- Carries the front wheel of a small toy and lets it trail freely in any direction, all the way round.
- Datum: where the swivel axis meets the floor; z up.
- Swivel: a steel pin turns in the body and must be fixed in this part. Its 1.2 mm knurled tip reaches from z = 6.0 down to 3.9.
- The bearing's lower face is at z = 6.05, 3.4 mm across. Round it the body's flat underside is at z = 6.5.
- The pin can tilt about 1.5° in its bearing.
- Wheel: 5 mm across, 3.8 mm wide, axis at z = 2.5, 9.4 mm behind the swivel. It runs on a 1 mm steel pin, knurled at one end, which this part holds.
- Load: under 0.5 N in play, 8.4 N when a child leans on the toy.
- Indoor floors. 200,000 a year.

The 8.4 N load decides the shape. At 9.4 mm it makes 79 N mm, which would be about 465 MPa in a 1.2 mm pin. The pin can't take that, so the body must help.

The arm is therefore a flat plate, 1.4 mm thick, with its top at z = 5.7. When level, it lies 0.8 mm below the body. The pin's tilt uses about 0.3 mm of that at the rear edge. When a child leans on the toy, the plate comes to rest on the body.

Only the 4 mm hub rises to z = 6.0 and turns against the bearing. Its 1.19 mm bore grips the pin over 2.1 mm.

Two lugs, 2.4 mm thick and 4.2 mm apart, hold the wheel pin. The plate is notched between them, because the wheel's top is higher than the plate's underside. The whole is one ABS moulding, with the gate mark sunk in a dimple so that it can't scrape the body.

The model, in OpenSCAD:

```openscad
// Fork. A caster that swivels all round. The origin is on the floor, 12.9 mm behind the swivel axis; +y points to the rear, and z up.

$fn = 96;
eps = 0.01;

DRAFT = 0.7;
TIP_D = 1.2;
SHAFT_D = 1;
PRESS = 0.01;
FRONT_WHEEL_Y = -3.5;
FRONT_WHEEL_D = 5;
FRONT_WHEEL_WIDTH = 3.8;
LUG_WIDTH = 2.4;
LUG_R = 2;
DIMPLE_D = 1.1;  // sinks the gate mark under a face that runs close to another
DIMPLE_DEPTH = 0.5;
SWIVEL_Y = -12.9;
FORK_TOP = 6;
FORK_PLATE = 1.4;
FORK_HUB_D = 4;
FORK_FOOT = 3.9;  // under a hand's weight the plate bears on the chassis
FORK_PLATE_TOP = FORK_TOP - 0.3;  // under the hub's top, so that the plate swings clear of the chassis when the swivel cocks
FORK_INNER = FRONT_WHEEL_WIDTH / 2 + 0.2;
FORK_OUTER = FORK_INNER + LUG_WIDTH;
FORK_DIMPLE_Y = (SWIVEL_Y + FRONT_WHEEL_Y) / 2;

under = FORK_PLATE_TOP - FORK_PLATE;
back = FRONT_WHEEL_Y + LUG_R + 0.4;

module both_sides() {
    for (m = [0, 1]) mirror([m, 0, 0]) children();
}

// The lug from the side: round at the foot, and 2 * LUG_R wide at the plate.
module lug_side() {
    high = under - FRONT_WHEEL_D / 2;
    low = LUG_R - high * tan(3);
    translate([FRONT_WHEEL_Y, FRONT_WHEEL_D / 2]) {
        circle(LUG_R);
        polygon([
            [-low, 0], [low, 0], [LUG_R, high], [LUG_R, high + eps],
            [-LUG_R, high + eps], [-LUG_R, high]
        ]);
    }
}

// The lug from the front: its sides lean in toward the floor.
module lug_front() {
    lean = under * tan(DRAFT);
    polygon([
        [FORK_INNER + lean, 0], [FORK_OUTER - lean, 0],
        [FORK_OUTER, under], [FORK_OUTER - eps, under + eps],
        [FORK_INNER + eps, under + eps], [FORK_INNER, under]
    ]);
}

module lugs() {
    intersection() {
        rotate([90, 0, 90])
            linear_extrude(2 * FORK_OUTER + 2, center = true) lug_side();
        both_sides()
            translate([0, FRONT_WHEEL_Y, 0]) rotate([90, 0, 0])
                linear_extrude(3 * LUG_R, center = true) lug_front();
    }
}

// the arm, notched over the wheel
module arm() {
    x = FORK_HUB_D / 2 - 0.15;
    y = SWIVEL_Y - 0.7;
    translate([0, 0, under]) linear_extrude(FORK_PLATE) difference() {
        polygon([
            [x, y], [FORK_OUTER, back - 6], [FORK_OUTER, back],
            [-FORK_OUTER, back], [-FORK_OUTER, back - 6], [-x, y]
        ]);
        translate([0, FRONT_WHEEL_Y])
            square([2 * FORK_INNER, FRONT_WHEEL_D], center = true);
    }
}

// A hole along z with a lead-in at its top.
module bore(d, top, bottom, lead) {
    rotate_extrude() polygon([
        [0, bottom - eps], [d / 2, bottom - eps], [d / 2, top - lead],
        [d / 2 + lead, top], [d / 2 + lead, top + eps], [0, top + eps]
    ]);
}

// The pocket round a gate, sunk into a face at z.
module dimple(x, y, z) {
    translate([x, y, z - DIMPLE_DEPTH])
        cylinder(h = DIMPLE_DEPTH + eps,
                 r1 = DIMPLE_D / 2 - DIMPLE_DEPTH * tan(10),
                 r2 = DIMPLE_D / 2 + eps * tan(10));
}

difference() {
    union() {
        lugs();
        arm();
        translate([0, SWIVEL_Y, FORK_FOOT])
            cylinder(h = FORK_TOP - FORK_FOOT, d = FORK_HUB_D);
    }
    translate([0, SWIVEL_Y, 0]) bore(TIP_D - PRESS, FORK_TOP, FORK_FOOT, 0.1);
    translate([0, FRONT_WHEEL_Y, FRONT_WHEEL_D / 2]) rotate([0, 90, 0])
        cylinder(h = 2 * FORK_OUTER + 2 * eps, d = SHAFT_D - PRESS, center = true);
    dimple(0, FORK_DIMPLE_Y, FORK_PLATE_TOP);
}
```
